This is the lower half of a server power supply's case, 96 wide, 203 deep and 40 high, 50,000 a year; sizes in mm run from its left front bottom corner. It carries a board 5 up at x/y 8.5/35.5, 87/35.5, 8.5/132, 87/136.5, 8.5/196 and 87/196, an earth stud at 54.5/18, a lamp board on the left wall at y/z 17/18, lamps at x/z 3.9/10 and 3.9/26.5, a 40 x 40 x 28 fan centred at x/z 30.3/20 (holes 32 apart), and a handle on M3 screws at x/z 60.7/5 and 60.7/35, pulled with 80 N. A cover closes top, right side and the front beyond x 67.6, with M3 screws at y 6.5, 45, 115 and 183 (left, z 34), y/z 24/8, 90/12 and 183/12 (right), x/z 54.2/35 (front) and x/y 77.2/6.5 (below); a vent is screwed on at y/z 198/21, and a latch fills z 13 to 27 inside the right wall to y 66. The cover's part of the front holds a C14 mains inlet, its body 19 wide and 27.3 high, centred at x/z 77.2/20; the base's front panel is the left side of its opening.

Galvanised steel, 0.8 mm, gives shielding and an earth path, and at this volume a progressive die cuts and bends it in one run.

The fan is as tall as the case, so the floor has a notch 37.4 wide and 29.2 long; the fan's rounded corners let it be narrower than 40. Between the notch's mouth, 41.6 wide, and the cover's part of the front, 16.5 mm of floor remain to bend the front panel from. That bend lies under the handle, where the pull comes in. At the far left the panel ends in an ear, 11 mm long, that lies in the left wall's plane and takes the cover's first screw.

The right flange is 16 mm high, but only 12 in front of y 70, so that it stays below the latch. Its three threads are drawn collars, 1 mm deep.

On the floor and the left wall, screws and standoffs sit in countersinks, flush outside, because the case slides. The grille keeps about 745 mm² open around a hub on four spokes.

The part in FreeCAD (millimetres):

```python
"""Base."""

import math

import FreeCAD as App
import Part
from FreeCAD import Vector

W, L, H = 96, 203, 40
T, R = 0.8, 0.8  # sheet, inside radius
BEND = T + R
RELIEF = 1
SEAM_X = 67.6  # where the base's front panel meets the cover's inlet panel
LAP_FRONT, LAP_LOW, LAP_RISE, LAP_HIGH = 11, 12, 70, 16  # base's flange inside the right wall
RIGHT_SCREWS = [(24, 8), (90, 12), (183, 12)]
LEFT_SCREWS = [(y, 34) for y in (6.5, 45, 115, 183)]
CORNER_L, CORNER_Z = 11, 29.5  # the front panel's ear in the left wall's plane, under the first of them
VENT_SCREW = (198, 21)
FRONT_SCREW = (54.2, 35)
FOOT_SCREW_Y = 6.5
SINK_CONE = 120
SCREW_SEAT = (5.2, 3.2)
FAN_SEAT = (5.6, 4.2)
STANDOFF_SEAT = (5.6, 4.2)
COLLAR_H = 1  # with the sheet, 3.6 turns of M3
FAN_X = 30.3
FAN = 40
FAN_PITCH = 32
FAN_HOLES = [(FAN_X + a * FAN_PITCH / 2, H / 2 + b * FAN_PITCH / 2) for b in (1, -1) for a in (-1, 1)]
NOTCH_W, NOTCH_L, NOTCH_MOUTH = 37.4, 29.2, 41.6
HUB_D = 22.4
SPOKE = 1.5
GRILLE = [(10.4, 18), (12.3, 16.2), (12.3, 11.6), (17, 11.6), (19.1, 7.5)]  # a quarter of the opening
LAMP_X, LAMP_Z = 3.9, (26.5, 10)
INLET_X = 77.2
INLET_BODY = (19, 27.3, 17)
HANDLE_X = 60.7
HANDLE_SPAN = 30
HANDLE_HOLES = [(HANDLE_X, (H + s * HANDLE_SPAN) / 2) for s in (1, -1)]
BOARD_SCREWS = [(8.5, 35.5), (87, 35.5), (8.5, 132), (87, 136.5), (8.5, 196), (87, 196)]
EARTH_STUD = (54.5, 18)
LAMP_SCREW = (17, 18)

X, Y, Z = Vector(1, 0, 0), Vector(0, 1, 0), Vector(0, 0, 1)


def block(x, y, z):
    """A box from its ranges in x, y and z."""
    return Part.makeBox(x[1] - x[0], y[1] - y[0], z[1] - z[0], Vector(x[0], y[0], z[0]))


def bent(corner, a, b, length):
    """A sheet with one bend at the corner, its legs along the vectors a and b."""
    u, v = Vector(a).normalize(), Vector(b).normalize()

    def at(x, y):
        return corner + u * x + v * y

    inner = BEND - R * math.sqrt(0.5)
    outer = BEND - BEND * math.sqrt(0.5)
    wire = Part.Wire([
        Part.makePolygon([at(BEND, 0), at(a.Length, 0), at(a.Length, T), at(BEND, T)]),
        Part.Arc(at(BEND, T), at(inner, inner), at(T, BEND)).toShape(),
        Part.makePolygon([at(T, BEND), at(T, b.Length), at(0, b.Length), at(0, BEND)]),
        Part.Arc(at(0, BEND), at(outer, outer), at(BEND, 0)).toShape(),
    ])
    return Part.Face(wire).extrude(length)


def countersink(part, points, direction, seat):
    """Countersunk holes through the sheet, from the points along the direction."""
    sink = seat[0] / 2 / math.tan(math.radians(SINK_CONE / 2))
    tools = []
    for point in points:
        tools.append(Part.makeCylinder(seat[1] / 2, T, point, direction))
        tools.append(Part.makeCone(seat[0] / 2, 0, sink, point, direction))
    return part.cut(tools)


def inlet_opening():
    """Wider on the left, where the base's panel makes its fourth side."""
    x, z = INLET_BODY[0] / 2, INLET_BODY[1] / 2 + 0.1
    return block((INLET_X - x - 0.3, INLET_X + x + 0.1), (0, T), (H / 2 - z, H / 2 + z))


m, lap, hinge = T / 2, W - T, FAN_X + NOTCH_MOUTH / 2

# floor, left wall and right flange
base = bent(Vector(0, 0, 0), X * (lap / 2), Z * H, Y * L)
base = base.fuse(bent(Vector(lap, 0, 0), X * (-lap / 2), Z * LAP_HIGH, Y * L)).removeSplitter()
for cutout in (
    block((lap - BEND - m, W), (0, LAP_FRONT), (0, H)),
    block((lap - T, W), (0, LAP_RISE), (LAP_LOW, H)),
    block((0, T), (0, T + 0.1), (0, H)),
    block((0, T), (0, CORNER_L + 0.2), (CORNER_Z - 0.2, H)),
    block((0, hinge), (0, T + BEND), (0, T + BEND)),
    block((SEAM_X, SEAM_X + RELIEF), (0, BEND + m), (0, T)),
    block((hinge, SEAM_X), (0, BEND), (0, T)),
    block((FAN_X - NOTCH_W / 2, FAN_X + NOTCH_W / 2), (0, NOTCH_L), (0, T)),
):
    base = base.cut(cutout)

# front panel, bent up from the floor under the handle; left of the fan an ear holds it in place of a second bend
profile = [
    (0, 0), (FAN_X - NOTCH_W / 2, 0), (FAN_X - NOTCH_W / 2 + m, m), (hinge - RELIEF, m),
    (hinge - RELIEF, BEND + m), (hinge, BEND + m), (hinge, H), (0, H), (0, 0),
]
panel = Part.Face(Part.makePolygon([Vector(x, 0, z) for x, z in profile])).extrude(Y * T)
base = base.fuse(bent(Vector(hinge, 0, 0), Y * (2 * BEND), Z * H, X * (SEAM_X - hinge)))
base = base.fuse(panel)
base = base.cut(block((0, BEND + m), (0, T), (CORNER_Z - RELIEF, H)))
base = base.cut(inlet_opening())
base = base.fuse(bent(Vector(0, 0, CORNER_Z), X * (2 * BEND), Y * CORNER_L, Z * (H - CORNER_Z)))
base = base.removeSplitter()

# fan grille and lamps
half = GRILLE + [(x, -z) for x, z in GRILLE[::-1]]
outline = half + [(-x, z) for x, z in half[::-1]]
fan_centre = Vector(FAN_X, 0, H / 2)
grille = Part.Face(
    Part.makePolygon([fan_centre + Vector(x, 0, z) for x, z in outline + outline[:1]])
).extrude(Y * T)
grille = grille.cut(Part.makeCylinder(HUB_D / 2, T, fan_centre, Y))
for angle in (45, -45):
    spoke = Part.makeBox(2 * FAN, T, SPOKE, fan_centre - Vector(FAN, 0, SPOKE / 2))
    grille = grille.cut(spoke.rotated(fan_centre, Y, angle))
base = base.cut(grille)
base = base.cut([Part.makeCylinder(1.6, T, Vector(LAMP_X, 0, z), Y) for z in LAMP_Z])

# drawn collars, M3, behind the right flange's outer face, and their bores
for y, z in RIGHT_SCREWS:
    base = base.fuse(Part.makeCylinder((3 + T) / 2, COLLAR_H, Vector(lap - T, y, z), -X))
    base = base.cut(Part.makeCylinder(1.5, T + COLLAR_H, Vector(lap, y, z), -X))

# screw seats, each sunk from the face its screw's head sits in
base = countersink(base, [Vector(FRONT_SCREW[0], 0, FRONT_SCREW[1])], Y, SCREW_SEAT)
base = countersink(base, [Vector(0, y, z) for y, z in LEFT_SCREWS + [VENT_SCREW]], X, SCREW_SEAT)
base = countersink(base, [Vector(INLET_X, FOOT_SCREW_Y, 0)], Z, SCREW_SEAT)
base = countersink(base, [Vector(x, T, z) for x, z in HANDLE_HOLES], -Y, SCREW_SEAT)
base = countersink(base, [Vector(x, 0, z) for x, z in FAN_HOLES], Y, FAN_SEAT)
base = countersink(base, [Vector(x, y, 0) for x, y in BOARD_SCREWS + [EARTH_STUD]], Z, STANDOFF_SEAT)
base = countersink(base, [Vector(0, *LAMP_SCREW)], X, STANDOFF_SEAT)

result = base.removeSplitter()
Part.show(result)
```
